Pulling this part back by 6 mm frees one end of a parachute lid. All distances are from the axis of the lid's post, along the part.

- The post is 18 mm thick, with a groove 11 mm wide that leaves an 8 mm core. The part locks in the groove and must clear the post when drawn.
- It slides in an aluminium block with an 8.2 mm bore, from the post's 20 mm bore out to 65 mm. An O-ring for an 8 mm shaft seals it at the outer end.
- Beyond the block it has a 9 mm way.
- A solenoid's plunger ends at 114 mm in the locked position, with an M5 stud 6 mm long. It may turn.

The post lifts with up to 350 N while the part is drawn, and only about 160 N of pull is available. Sea water reaches the groove. There are two to a glider, and two gliders a year.

The pin must slide out under load with little pull, so its surface matters more than its strength. I use bright 8 mm bar of 420 stainless, hardened to 52 HRC, so the post's edge cannot dent it and make it catch. It also resists the damp, though less well than softer stainless grades, but sea water pits and rusts it. At 350 N the post and the bore press on the pin with about 770 N in all, so 160 N draw it only while friction stays below 160 / 770 = 0.2; a rusty or dry pin can exceed that and stall. So it goes in with waterproof grease. After each landing in the sea it must come out, be rinsed in fresh water with its bore, dried and greased again, and be renewed once it is pitted.

The pin is 109.5 mm long. Locked, its tip stands 4.5 mm from the post's axis: 0.5 mm short of the core, with 4.5 mm of hold under the shank. Drawn by 6 mm, the tip is 1.5 mm clear of the post.

The block supports it to within 5.5 mm of the tip, so 350 N bend it with at most 350 x 5.5 / 50 = 38 MPa.

The end is square and round in section, so it holds at any angle if the plunger turns. Both ends have 0.5 mm chamfers, which also spare the O-ring. The rear end is tapped M5, 10 mm deep.

The part in CadQuery (millimetres):

```python
"""Release pin. The origin is the middle of its tapped rear end, 114 mm from the post's axis when locked; the tip is at z = -109.5. The solenoid's plunger is screwed into it with thread lock. Its end is square, so it holds at any angle."""

import cadquery as cq

FRAME_T = 12
EYE_FITTING = (100, 45, 50)
POST_REACH = 65
RELEASE_D = 8
RELEASE_TIP = 4.5
RELEASE_REACH = POST_REACH + EYE_FITTING[1] + FRAME_T
PLUNGER_END = 8
RELEASE_LENGTH = RELEASE_REACH - RELEASE_TIP - PLUNGER_END
PITCH = {3: 0.5, 4: 0.7, 5: 0.8, 6: 1, 8: 1.25, 10: 1.5, 12: 1.75, 16: 2, 20: 2.5}
LEAD_IN = 0.5


def tapped(d, depth):
    """A blind thread with its deeper core hole and the drill's point, down from the origin, to be cut."""
    core_d = round(d - PITCH[d], 1)
    core_depth = depth + 2 * PITCH[d]
    return (
        cq.Workplane("XZ")
        .polyline([
            (0, 0),
            (d / 2, 0),
            (d / 2, -depth),
            (core_d / 2, -depth),
            (core_d / 2, -core_depth),
            (0, -core_depth - 0.3 * core_d),
        ])
        .close()
        .revolve(360, (0, 0, 0), (0, 1, 0))
    )


result = (
    cq.Workplane("XY")
    .circle(RELEASE_D / 2)
    .extrude(-RELEASE_LENGTH)
    .edges("%CIRCLE")
    .chamfer(LEAD_IN)
    .cut(tapped(5, 10))
)
```
